Design the hollow input shaft of a 39:1 cycloidal reducer: 4 N m at 1,950 rpm, 500 a year. Zero is the front face of the front bearing; go rearward from there.

- Two bearings, 40 mm bore, from 0 to 7 and from 30 to 37. Their outer rings are pressed in, and the load turns with the shaft.
- Two discs with 52 mm bores, from 8.5 to 15.5 and from 16.5 to 23.5. They must orbit 0.8 mm off the axis on opposite sides. Each presses with 2,070 N, and three times that for a moment, on 26 caged rollers of 4 × 6 mm, which run directly on the shaft.
- Two guide rings, 40.6 mm bore, pressed on outside the roller rows: 1.5 long in front, 6.3 long behind.
- A 34 mm nose on the output flange, which turns at 50 rpm, enters the front to 15.5 and must not touch.
- A lip seal runs on 38 mm from 40 to 44.
- The motor's rotor meets the rear end at 49: 24 H7 bore, six M3 on 31 mm. Cables of 18 mm pass through.

The rollers need a hard track and the rotor screws a tough thread. So I use 16MnCr5: turned, eccentrics milled, case-hardened with only the six threaded holes masked, then ground. Outside, the case runs on to the rear end: the threads reach in to 43 and their drilled holes to 41, under the seal, whose lip would wear a groove in soft steel.

The tracks are 43.998 mm, which leaves 0.002 mm of play under 4 mm rollers in a 52 mm bore. A 47.6 mm collar between them stops both rows. The guide rings' seats are 40.615 mm, 0.015 tight, and the eccentrics stand above them all round, so each ring has a shoulder to be pressed against. The journals are 39.99 mm and slide, because the turning load always bears on the same side of them.

The front bore is 34.6 mm, 0.3 mm clear of the nose. The wall there is still 2.7 mm under the journal and 3.9 under the thin side of the front eccentric. Behind, it steps to 29 mm and a cone leads to 24. With 38 mm outside, the M3 threads keep 2 mm of steel on either side.

The part in CadQuery (millimetres):

```python
"""Eccentric shaft. Its axis is z, which runs rearward; the brief's zero, the front face of the front bearing, lies at z = 4."""

from math import cos, radians, sin, tan
import cadquery as cq

EDGE = 0.5  # chamfer of outer edges and of seats
LEAD_IN = 0.3  # chamfer of rings, tracks and holes that other pieces slide into
ROOT, SEAT_ROOT = 0.5, 0.3  # radius in loaded or hardened corners, and in those that a ring or roller stands in
END_PLAY = 0.2  # at each end of discs and sleeves, and of the shaft in all
PUSH, TIGHT = 0.005, 0.015  # play of a ground push fit, and interference of a ground press fit
FILM = 0.002  # play of rolling contacts: ring pins, rollers and sleeves are graded in steps of this
DRILL_POINT = 118
PITCH = {3: 0.5, 4: 0.7, 5: 0.8, 6: 1.0}  # ISO metric coarse threads
ECCENTRIC = 0.8
DISC_T, DISC_GAP, MID_Z = 7, 1, 20
CAM_Z = (MID_Z - DISC_GAP / 2 - DISC_T, MID_Z + DISC_GAP / 2 + DISC_T)  # outer faces of discs and eccentrics
DISC_Z = (CAM_Z[0], CAM_Z[1] - DISC_T)  # front faces of the two discs
BEARING_BORE_D = 40
BEARING_W = 7
BEARING_Z = (4, 34)
JOURNAL_D = BEARING_BORE_D - 2 * PUSH
SEAT_Z = (BEARING_Z[0], BEARING_Z[1] + BEARING_W)
DISC_BORE_D = 52
ROLLER_D = 4
TRACK_D = DISC_BORE_D - 2 * ROLLER_D - FILM
COLLAR_D, GUIDE_BORE_D = 47.6, 40.6
GUIDE_L = (CAM_Z[0] - BEARING_Z[0] - BEARING_W, BEARING_Z[1] - END_PLAY - CAM_Z[1])
GUIDE_SEAT_D, GUIDE_SEAT_Z = GUIDE_BORE_D + TIGHT, (CAM_Z[0] - GUIDE_L[0] + EDGE, CAM_Z[1] + GUIDE_L[1] - EDGE)
SHAFT_MOUTH_Z, SHAFT_BORE_D, CONE_Z = 21.5, 29, (29, 34)
THROUGH_D = 24  # H7, centres the motor's rotor
SHAFT_MOUTH_D = 34.6
SHAFT_Z = (BEARING_Z[0], 53)
ROTOR_PCD, ROTOR_SCREWS, ROTOR_M, ROTOR_L = 31, 6, 3, 6  # threads for the motor's rotor
SEAL_BORE_D = 38


def polar(r, angle):
    return r * cos(radians(angle)), r * sin(radians(angle))


def circle_of(pcd, count, phase=0):
    return [polar(pcd / 2, phase + k * 360 / count) for k in range(count)]


def drilled_depth(m, length):
    """Full-diameter depth of the tap drill under a blind thread."""
    return length + 2.5 * PITCH[m]


def turned(points):
    """Solid of revolution about z from its (radius, z) profile."""
    return cq.Workplane("XZ").polyline(points).close().revolve(360, (0, 0, 0), (0, 1, 0))


def stepped_hole(d, length, drill_d, drill_l, sink_d, point=DRILL_POINT):
    """Cutter for a tapped or reamed hole, with its chamfer and the drill's point; it runs from z = 0 toward +z."""
    tip = drill_l + drill_d / 2 / tan(radians(point / 2))
    return turned([
        (0, 0), (sink_d / 2, 0), (d / 2, (sink_d - d) / 2), (d / 2, length),
        (drill_d / 2, length), (drill_d / 2, drill_l), (0, tip)])


def tapped_hole(m, length, point=DRILL_POINT):
    return stepped_hole(m, length, m - PITCH[m], drilled_depth(m, length), m + PITCH[m], point)


def rims(body, d, depths):
    """The circular edges of diameter d that lie at these depths."""
    return body.edges("%CIRCLE").filter(
        lambda e: abs(2 * e.radius() - d) < 1e-4 and any(abs(e.Center().z - z) < 1e-4 for z in depths))


ROTOR_AT = circle_of(ROTOR_PCD, ROTOR_SCREWS)

journal, guide, end, mouth, throat, through = (d / 2 for d in (JOURNAL_D, GUIDE_SEAT_D, SEAL_BORE_D, SHAFT_MOUTH_D, SHAFT_BORE_D, THROUGH_D))
front, back = SHAFT_Z
rotor = tapped_hole(ROTOR_M, ROTOR_L).rotate((0, 0, 0), (1, 0, 0), 180)

shaft = turned([
    (0, front), (journal - EDGE, front), (journal, front + EDGE), (journal, GUIDE_SEAT_Z[0] - LEAD_IN), (guide, GUIDE_SEAT_Z[0]),
    (guide, GUIDE_SEAT_Z[1]), (journal, GUIDE_SEAT_Z[1] + LEAD_IN), (journal, SEAT_Z[1]), (end, SEAT_Z[1] + journal - end),
    (end, back - 2 * EDGE), (end - EDGE, back), (0, back)])

# Two eccentrics, half a turn apart, and the collar between their rollers
for z, side in zip(DISC_Z, (1, -1)):
    shaft = shaft.union(cq.Workplane("XY", origin=(side * ECCENTRIC, 0, z)).circle(TRACK_D / 2).extrude(DISC_T))
shaft = shaft.union(cq.Workplane("XY", origin=(0, 0, MID_Z - DISC_GAP / 2)).circle(COLLAR_D / 2).extrude(DISC_GAP))
shaft = rims(shaft, TRACK_D, CAM_Z).chamfer(LEAD_IN)
shaft = (
    rims(shaft, TRACK_D, (MID_Z - DISC_GAP / 2, MID_Z + DISC_GAP / 2))
    .add(rims(shaft, GUIDE_SEAT_D, CAM_Z))
    .fillet(SEAT_ROOT)
)

shaft = shaft.cut(turned([
    (0, front), (mouth + EDGE, front), (mouth, front + EDGE), (mouth, SHAFT_MOUTH_Z),
    (throat + EDGE, SHAFT_MOUTH_Z), (throat, SHAFT_MOUTH_Z + EDGE), (throat, CONE_Z[0]),
    (through, CONE_Z[1]), (through, back - EDGE), (through + EDGE, back), (0, back)]))
shaft = rims(shaft, SHAFT_MOUTH_D, [SHAFT_MOUTH_Z]).fillet(ROOT)

for x, y in ROTOR_AT:
    shaft = shaft.cut(rotor.translate((x, y, back)))

result = shaft
```
